A steel sealing band runs through a channel in a slider's table, and this piece roofs the channel over. The opening is 82.5 mm wide and 110 long, with a groove in each side wall, 1.3 mm deep and 1.6 high. Measured from the grooves' floor, the table's load face is 3 mm up and must stay the highest surface; the band crosses its rollers 3.4 mm down, the rollers standing at the centre and 26.5 mm to each side, and it must not lift far off them. End pieces close the channel and reach 2 mm into each groove; their faces have a pocket 12 mm wide and 0.8 deep at groove-floor height. It carries no payload, only chips and the odd hand, and 3,000 are needed a year.

The band may brush against the cap at every stroke, so it is moulded in acetal, which slides on steel without grease.

It slides in from the end on two tongues, 1.3 mm thick, with 0.3 mm of play in the grooves. The end pieces then shut it in, so it needs no screws. The tongues stop 2 mm short of each end, where the end pieces reach into the grooves.

The plate is 2.5 mm thick, so its top lies 0.5 mm below the load face, or 0.2 with the play taken up, and a long load bears on metal only. Three ribs, 2 mm deep, run lengthwise over the rollers. They leave the band 1.4 to 1.7 mm of lift. They stiffen the plate lengthwise only; across the opening, from tongue to tongue, the 2.5 mm plate bears a hand alone. With 50 N along the middle, shared by the whole length, it sags 50 × 82.5³ / (48 × 2,800 × 142) = 1.5 mm, so the middle rib may touch the band; at some 9 MPa the acetal springs back.

The sides lean 1° for the mould. The gate is at one end, where its stub has room in the 0.8 mm pocket.

The part in CadQuery (millimetres):

```python
"""Table cap."""

import cadquery as cq

DRAFT = 1
FLOOR_R = 0.6
TABLE_L = 110
CAP_W = 82.5
CAP_T, CAP_TONGUE, CAP_PLAY, CAP_RIB = 2.5, (1.3, 1.3), 0.3, (1.4, 2)
ROLLER_Y = (-26.5, 0, 26.5)
HOLDER_LUG = (1.2, 1.5, 2)

length, width = TABLE_L - 2 * CAP_PLAY, CAP_W - 2 * CAP_PLAY
cap = cq.Workplane("XY").rect(length, width).extrude(CAP_T, taper=DRAFT)

tongues = (
    cq.Sketch()
    .rect(length - 2 * HOLDER_LUG[2], width + 2 * CAP_TONGUE[0])
    .vertices()
    .chamfer(1)
    .reset()
)
cap = cap.union(
    cq.Workplane("XY").placeSketch(tongues).extrude(CAP_TONGUE[1], taper=DRAFT)
)

# Ribs stiffen it lengthwise, and keep the band down on its rollers
ribs = (
    cq.Workplane("XY")
    .workplane(invert=True)
    .pushPoints([(0, y) for y in ROLLER_Y])
    .slot2D(length - 4, CAP_RIB[0])
    .extrude(CAP_RIB[1], taper=DRAFT)
)
rib_roots = cq.selectors.BoxSelector(
    (-length / 2 + 1, ROLLER_Y[0] - 2, -0.1), (length / 2 - 1, ROLLER_Y[-1] + 2, 0.1)
)
cap = cap.union(ribs).edges(rib_roots).fillet(FLOOR_R)

result = cap
```
